Please design the cover for the cell bay in a toy robot's back; 200,000 a year. Datum: the wheel axle, x rearward, z up the body, in mm.

The opening is 21.5 wide at z = -4, 24.7 at 4.7, 27.5 at 19 and 28.9 at 49, with a round notch 9.7 wide above it up to z = 57.7. Its ledge lies at x = 20.3 at the top, 22.4 at z = 29, 24 at 19, 26.6 at 6 and 28.9 at 2.8, then slopes at 45 degrees to 35.6 at z = -3.9. Two cells, up to 10.5 across, stand at x = 19, y = ±5.45 and mustn't rattle out.

The shell offers a window 8.6 wide under the foot, x = 33.2 to 36.7 at z = -4, with room to z = -6 behind it, and an M2 insert at z = 51.2 with its mouth at x = 14.8, in a pocket 6.7 wide that runs from z = 47.9 to 56.5. The screw is M2 x 8 with 3 of thread, a 1.4 waist and a 4.3 x 0.4 nylon washer. It must stay with the cover, and only a tool may open it.

One screw is enough if the foot hooks in, so a tab 8 mm wide and about 1.1 thick slopes down through the window and reaches 1.5 mm below the cover's edge. The cover tilts in on it and closes at the top.

There an ear carries a 6.4 mm boss down to the insert. The screw's head sits in a well at x = 19.6, on a floor 1.3 mm thick. Behind that floor the washer is pressed into a 4.2 mm recess, around the waist. The recess leaves 3.1 mm beyond the washer, so the 3 mm thread draws back fully and can't fall out.

ABS, injection moulded, suits a skin of about 1.5 mm with its tab and boss in one piece. Hollowed only over the cells, the cover would be 2.5 mm thick at its foot, 3.1 at the tab's root and nearly 3 along its sides; the 1.1 mm tab that feeds it would freeze first, so its outside could sink. It is therefore cored from inside right out to a rim of about 1.5 mm, 2 at the top, under a skin of 1.5 that thins to 1.2 at the bevels. The tab springs from the rim at the foot's lower edge, where the corner is still about 2.2 mm thick; a slight sink may remain along that edge. The sides are bevelled. Two ribs inside stop 0.2 mm behind the largest cells and keep them in place. A shallow field 0.25 mm deep takes the label. The mould is gated at the tab's tip, which is hidden once the cover is shut.

The part in CadQuery (millimetres):

```python
"""Battery cover. Hooked in at its foot, and screwed at its ear."""

import math
import cadquery as cq

SIDES = (-1, 1)  # left, right
DRAFT = 0.7
CLEAR_D = 2.2
HEAD_WELL_D = 4.1
BACK_CROWN = 200
CELL_D = 10.3
CELL_X = 19
CELL_Y = 5.45
COVER = ((-5.6, 41, 26, 1), (0, 35.3, 22, 1), (4, 31.3, 19.3, 1), (7, 28.9, 17.8, 1), (11, 27.8, 16.9, 1), (19, 26.7, 16.1, 1),
         (29, 26.2, 15.3, 1), (42, 26.1, 14.5, 1), (51, 26.1, 14.2, 1))
COVER_ROOT = 22
COVER_BEVEL = 35
COVER_OUTLINE = ((10.6, -3.9), (12.2, 4.7), (13.6, 19), (14.3, 48.8))
COVER_BROW = ((26.1, 45.9), (21.9, 48.9))
COVER_SEAT = ((20.3, 62), (20.3, 48), (20.7, 42), (22.4, 29), (24, 19), (25.5, 11), (26.6, 6), (28.9, 2.8), (39.2, -7.5))
COVER_HOLLOW = ((22.4, 46.8), (37, 36.2), (37, -2.4))  # its ends under the brow and above the foot's rim
COVER_SKIN = 1.5
EAR_Z = 51.2
EAR_R = 4.7
EAR_FACE_X = 21.9
EAR_BOSS_D = 6.4
EAR_BOSS_X = 14.8
COVER_SCREW_X = 19.6
EAR_FLOOR = 1.3
RETAINER = (1.55, 4.3, 0.4)
LABEL, LABEL_Z, LABEL_DEPTH = (16.5, 26.5), 25, 0.25
TAB_W, TAB = 8, ((35.1, -2.6), (37.9, -5.4), (36.3, -5.4), (33.6, -2.7))  # it springs from the foot's rim


def slope(angle):
    return math.tan(math.radians(angle))


def polar(r, angle):
    return r * math.cos(math.radians(angle)), r * math.sin(math.radians(angle))


def across(x, y=0, z=0):
    """The plane across the body at x; its sketch axes are y and z."""
    return cq.Workplane("YZ", origin=(x, y, z))


def whole(half):
    """A symmetric outline from its right half."""
    return [*half, *((-y, z) for y, z in reversed(half))]


def side_view(points, half=60.0):
    """An outline (x, z) drawn out to both sides."""
    return cq.Workplane("XZ").polyline(points).close().extrude(half, both=True)


def ear_cone(x0, x1, d):
    """A round post or hole on the ear's axis, d across at x0 and widening by the draft."""
    length = abs(x1 - x0)
    return cq.Solid.makeCone(d / 2, d / 2 + length * slope(DRAFT), length, cq.Vector(x0, 0, EAR_Z), cq.Vector(x1 - x0, 0, 0))


def even(rows, count):
    """Rows at even steps, on curves that pass through the given ones and never overshoot them."""
    steps = [math.hypot(b[0] - a[0], max(abs(b[1] - a[1]), abs(b[2] - a[2]))) for a, b in zip(rows, rows[1:])]
    rates = [[(v - u) / h for u, v in zip(a, b)] for a, b, h in zip(rows, rows[1:], steps)]
    slopes = [rates[0], *([2 * p * q / (p + q) if p * q > 0 else 0 for p, q in zip(a, b)] for a, b in zip(rates, rates[1:])), rates[-1]]
    out = []
    for i in range(count):
        s, k = i * sum(steps) / (count - 1), 0
        while k < len(steps) - 1 and s > steps[k]:
            s, k = s - steps[k], k + 1
        t, h = s / steps[k], steps[k]
        out.append([(1 + 2 * t) * (1 - t) ** 2 * a + t * (1 - t) ** 2 * h * p + t * t * (3 - 2 * t) * b + t * t * (t - 1) * h * q
                    for a, b, p, q in zip(rows[k], rows[k + 1], slopes[k], slopes[k + 1])])
    return out


def section(z, tip, half, corner, crown, root, start, lean):
    """A level section: a crowned end at x = tip, round corners, and sides that lean in from half at x = root."""
    centre, k = tip - crown, slope(lean)
    rise = half - corner * math.hypot(1, k) - (centre - root) * k
    run = (rise * k + math.sqrt((crown - corner) ** 2 * (1 + k * k) - rise * rise)) / (1 + k * k)
    first, last = math.degrees(math.atan2(rise - k * run, run)), 90 - lean
    arc = [(centre + run + u, rise - k * run + v) for u, v in (polar(corner, a) for a in (first, (first + last) / 2, last))]
    a, b, c, d = ([cq.Vector(x, side * y, z) for side in SIDES] for x, y in (*arc, (start, half + (root - start) * k)))
    return cq.Wire.assembleEdges([
        cq.Edge.makeLine(d[0], c[0]),
        cq.Edge.makeThreePointArc(c[0], b[0], a[0]),
        cq.Edge.makeThreePointArc(a[0], cq.Vector(tip, 0, z), a[1]),
        cq.Edge.makeThreePointArc(a[1], b[1], c[1]),
        cq.Edge.makeLine(c[1], d[1]),
        cq.Edge.makeLine(d[1], d[0]),
    ])


def cover_hull(wall=0.0, count=22):
    """A loft through rows (z, tip, half width, corner radius); with a wall, the room inside it."""
    rows, wires = even(COVER, count), []
    for k, (z, tip, half, corner) in enumerate(rows):
        a, b = rows[max(k - 1, 0)], rows[min(k + 1, count - 1)]
        steep = [min(math.hypot(1, (b[i] - a[i]) / (b[0] - a[0])), 1.8) for i in (1, 2)]
        wires.append(section(z, tip - wall * steep[0], half - wall * steep[1], max(corner - wall, 1),
                             BACK_CROWN, COVER_ROOT, 16, COVER_BEVEL))
    return cq.Solid.makeLoft(wires)


def cover_outline(x, reach):
    """The cover with its ear, drawn out from the plane at x."""
    bottom, top = COVER_OUTLINE[0][1], COVER_OUTLINE[-1][1]
    return (
        across(x).polyline(whole(COVER_OUTLINE)).close().extrude(reach)
        .union(across(x, 0, EAR_Z - EAR_R).slot2D(4 * EAR_R, 2 * EAR_R, 90).extrude(reach))
        .edges("|X")
        .filter(lambda e: min(abs(e.Center().z - top), abs(e.Center().z - bottom)) < 0.01)
        .fillet(1.2)
    )


def behind_cover_seat():
    return side_view([*COVER_SEAT, (110, COVER_SEAT[-1][1]), (110, COVER_SEAT[0][1])], 30)


(x0, z0), (x1, z1) = COVER_BROW

# It leaves an even skin and rim, foot and sides included, so that the outside sinks slightly at most
hollow = (
    side_view([*COVER_HOLLOW, (15, COVER_HOLLOW[-1][1] - 0.2), (15, COVER_HOLLOW[0][1] + 0.2)])
    .intersect(
        across(15)
        .polyline(whole([(y - COVER_SKIN, z) for y, z in COVER_OUTLINE])).close()
        .offset2D(13 * slope(DRAFT), "intersection")
        .extrude(23, taper=DRAFT)
    )
    .intersect(cq.Workplane(obj=cover_hull(COVER_SKIN)))
)

label = (
    across(20, 0, LABEL_Z).rect(*LABEL).extrude(12)
    .edges("|X").fillet(0.5)
    .cut(cq.Workplane(obj=cover_hull(LABEL_DEPTH)))
)

cover = (
    cq.Workplane(obj=cover_hull())
    .cut(side_view([(x0 + (x0 - x1), z0 - (z1 - z0)), (x1, z1), (x1, 60), (40, 60)]))
    .union(side_view([(18, z1 - 0.5), (EAR_FACE_X, z1 - 0.5), (EAR_FACE_X, 60), (18, 60)], 20))
    .intersect(cover_outline(15, 35))
    .intersect(behind_cover_seat())
    .cut(hollow)
    .cut(label)
)

# Ribs that hold the cells down, and the tab at the foot
spread = 2 * 8 * slope(DRAFT)
ribs = (
    across(CELL_X + CELL_D / 2 + 0.3, CELL_Y, (4.5 + 24) / 2)
    .rect(1, 24 - 4.5)
    .workplane(offset=8)
    .rect(1 + spread, 24 - 4.5 + spread)
    .loft()
    .mirror("XZ", union=True)
    .intersect(cq.Workplane(obj=cover_hull(0.8)))
)
cover = cover.union(ribs).union(side_view(TAB, TAB_W / 2))

# The ear's boss, with the screw's well, and the recess for its washer and its thread
cover = (
    cover
    .union(cq.Workplane(obj=ear_cone(EAR_BOSS_X, EAR_FACE_X - 0.5, EAR_BOSS_D)))
    .cut(across(COVER_SCREW_X, 0, EAR_Z).circle((HEAD_WELL_D + 0.2) / 2).extrude(30 - COVER_SCREW_X))
    .cut(cq.Workplane(obj=ear_cone(COVER_SCREW_X - EAR_FLOOR, 10, RETAINER[1] - 0.08)))
    .cut(across(10, 0, EAR_Z).circle(CLEAR_D / 2).extrude(15))
)

result = cover
```
